We need a support that holds a robot's battery and its two rear castors above the base plate. Coordinates: X forward, Y left, Z up from the floor under the neck.

- Base plate: top face at z 26.5; M4 screws come up through it at (−134, ±131) and (−42, ±131).
- Castors: 38 mm square top plates against a face at z 48, centres (−195, ±100), M4 holes on a 30 mm square. The wheel touches the floor up to 18 mm off the swivel. Up to 90 N each when the robot is about to tip backward.
- Battery: 167 long (X), 181 wide, 77 high, 2.6 kg, centred on x −106, lying on a 3 mm foam mat. It must not slide fore or aft.
- Hold-down strap: M4 screws from above at (−106, ±101).

Indoor use. Build rate is 1,000 a year.

The castor faces sit 21.5 mm above the base plate, so the part is a bridge: a flat deck with a leg and an outward foot on each side. I cut and bend it from 2.5 mm S355, with inner radii of 2.5 mm.

The legs run from x −146 to −30, outboard of the battery. The castors hang behind them on two wings. With the floor contact 67 mm behind the legs, 2 × 90 N × 67 mm = 12 N m. The deck there is 134 mm wide net of its windows, which gives about 86 MPa.

Two lips, 56 mm wide, turn up 0.5 mm clear of the battery's ends. They rise to z 66, so they overlap the battery by 12.5 mm above its mat. Two 110 × 44 mm windows lighten the deck.

All screw points are 5.4 mm holes for press-in M4 nuts, since the sheet is too thin for a good thread.

CAD program (FreeCAD, mm):

```python
"""Battery tray. A bridge on two feet: the castors hang under its tail, and two lips hold the battery's ends."""

import FreeCAD as App
import Part
from FreeCAD import Vector

SIDES = (1, -1)  # left, right
CASTOR_X = -195
CASTOR_Y = 100
CASTOR_H = 48
PLATE = 2.5
BEND = 2 * PLATE
CLINCH = {3: (4.2, 6.3, 1.5), 4: (5.4, 7.9, 2)}  # self-clinching nuts: shank, body, height
CHASSIS_Z, CHASSIS_T = 22.5, 4  # the base plate: height of its underside, and thickness
CHASSIS_TOP = CHASSIS_Z + CHASSIS_T
CASTOR_PLATE = 38
CASTOR_HOLES = 30
BATTERY = (167, 181, 77)
BATTERY_X = -106
TRAY_TOP, TRAY_Y, TRAY_LEGS, TRAY_FOOT_Y, TRAY_SCREW_X = CASTOR_H + PLATE, 116, (-146, -30), 131, (-134, -42)
STRAP_SCREW_Y = 101
X, Y, Z = Vector(1, 0, 0), Vector(0, 1, 0), Vector(0, 0, 1)


def level(z):
    return App.Placement(Vector(0, 0, z), App.Rotation())


def across(x):
    """Sketches in y and z; it faces forward."""
    return App.Placement(Vector(x, 0, 0), App.Rotation(Vector(1, 1, 1), 120))


def about_u(corners):
    """An outline from its half, mirrored in the first axis."""
    return [*corners, *((u, -v, *rest) for u, v, *rest in corners[::-1])]


def about_v(corners):
    return [*corners, *((-u, v, *rest) for u, v, *rest in corners[::-1])]


def holes(d, places):
    return [(u, v, d) for u, v in places]


def plate(plane, thickness, corners, round_holes=(), windows=()):
    """A flat of sheet. Corners: u, v and perhaps a radius; holes: u, v, diameter; windows: u, v, length, width."""
    points = [Vector(corner[0], corner[1], 0) for corner in corners]
    flat = Part.Face(Part.makePolygon(points + points[:1])).extrude(Z * thickness)
    for u, v, radius in (corner for corner in corners if len(corner) > 2):
        middle = Vector(u, v, thickness / 2)
        flat = flat.makeFillet(radius, [e for e in flat.Edges if (e.CenterOfMass - middle).Length < 0.01])
    for u, v, d in round_holes:
        flat = flat.cut(Part.makeCylinder(d / 2, thickness + 2, Vector(u, v, -1)))
    for u, v, length, width in windows:
        window = Part.makeBox(length, width, thickness + 2, Vector(u - length / 2, v - width / 2, -1))
        upright = [e for e in window.Edges if e.BoundBox.ZLength > thickness]
        flat = flat.cut(window.makeFillet(min(length, width) / 4, upright))
    return flat.transformed(plane.toMatrix())


def elbow(thickness, corner, a, b, length):
    """The bend between two flats that run along a and b; its outer corner runs from there along length."""
    centre = Vector(*corner) + (a + b) * (2 * thickness)
    inner, outer = ([centre - way * r for way in (a, (a + b).normalize(), b)] for r in (thickness, 2 * thickness))
    rim = [
        Part.Arc(*inner).toShape(),
        Part.LineSegment(inner[2], outer[2]).toShape(),
        Part.Arc(*outer[::-1]).toShape(),
        Part.LineSegment(outer[0], inner[0]).toShape(),
    ]
    return Part.Face(Part.Wire(rim)).extrude(length)


TRAY_SCREWS = [(x, side * TRAY_FOOT_Y) for side in SIDES for x in TRAY_SCREW_X]
CASTOR_SCREWS = [(CASTOR_X + u * CASTOR_HOLES / 2, side * CASTOR_Y + v * CASTOR_HOLES / 2) for side in SIDES for u in SIDES for v in SIDES]
STRAP_SCREWS = [(BATTERY_X, side * STRAP_SCREW_Y) for side in SIDES]

front, rear = (BATTERY_X + side * (BATTERY[0] / 2 + 0.5) for side in SIDES)
lip, flat, tail = 28, TRAY_Y - BEND, CASTOR_X - CASTOR_PLATE / 2 - 4
wing = CASTOR_Y - CASTOR_PLATE / 2 - 4, CASTOR_Y + CASTOR_PLATE / 2 + 4
top = [(front - PLATE, flat), (TRAY_LEGS[0] - 8, flat), (CASTOR_X + 23, wing[1]), (tail, wing[1], 6), (tail, wing[0], 6), (rear + PLATE, wing[0] - 6)]
tray = plate(level(CASTOR_H), PLATE, about_u(top), holes(CLINCH[4][0], CASTOR_SCREWS) + holes(CLINCH[4][0], STRAP_SCREWS),
             [(BATTERY_X, side * 42, 110, 44) for side in SIDES])
parts = []
for side in SIDES:
    run = X * (TRAY_LEGS[1] - TRAY_LEGS[0])
    out = Y * side
    parts.append(elbow(PLATE, (TRAY_LEGS[0], side * TRAY_Y, TRAY_TOP), -out, -Z, run))
    parts.append(Part.makeBox(run.Length, PLATE, TRAY_TOP - CHASSIS_TOP - 2 * BEND,
                              Vector(TRAY_LEGS[0], min(side * TRAY_Y, side * (TRAY_Y - PLATE)), CHASSIS_TOP + BEND)))
    parts.append(elbow(PLATE, (TRAY_LEGS[0], side * (TRAY_Y - PLATE), CHASSIS_TOP), out, Z, run))
    foot = [(TRAY_LEGS[0], TRAY_Y + PLATE), (TRAY_LEGS[1], TRAY_Y + PLATE), (TRAY_LEGS[1], TRAY_FOOT_Y + 8, 4), (TRAY_LEGS[0], TRAY_FOOT_Y + 8, 4)]
    parts.append(plate(level(CHASSIS_TOP), PLATE, [(x, side * y, *r) for x, y, *r in foot], holes(CLINCH[4][0], TRAY_SCREWS)))
for x, way in ((front, 1), (rear, -1)):
    parts.append(elbow(PLATE, (x + way * PLATE, -lip, CASTOR_H), X * -way, Z, Y * (2 * lip)))
    parts.append(plate(across(min(x, x + way * PLATE)), PLATE, about_v([(lip, CASTOR_H + BEND), (lip, CASTOR_H + 18, 3)])))

result = tray.multiFuse(parts).removeSplitter()
Part.show(result)
```
